On an 18650 cell the positive button is 7 mm across and stands only 0.5 mm above the can's shoulder, and the whole can is negative. In this battery pack a flat metal strip is welded to the button and runs out across the can's rim, 18.6 mm in diameter. If the strip is pressed against the rim, the cell is shorted. Insulate the shoulder against that without keeping the strip from lying flat on the button. Two are needed per pack, 100,000 a year, for three years in dry air at up to 45 °C.

The short can happen anywhere between button and rim, so the insulation covers the shoulder out to the rim: a flat ring with an outside diameter of 18.6 mm, the same as the can.

Its thickness is limited by the 0.5 mm step. Fish paper of 0.25 mm takes half of it, so the strip still rests on the button alone and the weld isn't held open. Fish paper is tough enough to resist a strip's cut edge.

The hole is 9 mm, which leaves 1 mm round the button for placing by hand. Self-adhesive paper keeps the ring in place during welding, and a steel-rule die cuts both circles in one stroke.

CAD program (FreeCAD, mm):

```python
"""Insulating ring."""

import FreeCAD as App
import Part
from FreeCAD import Vector

FILM_T = 0.25
CELL_D = 18.6
RING_D = CELL_D
RING_HOLE = 9
outside = RING_D
inside = RING_HOLE
length = FILM_T

ring = Part.makeCylinder(outside / 2, length)
hole = Part.makeCylinder(inside / 2, length + 2, Vector(0, 0, -1))

result = ring.cut(hole)
Part.show(result)
```
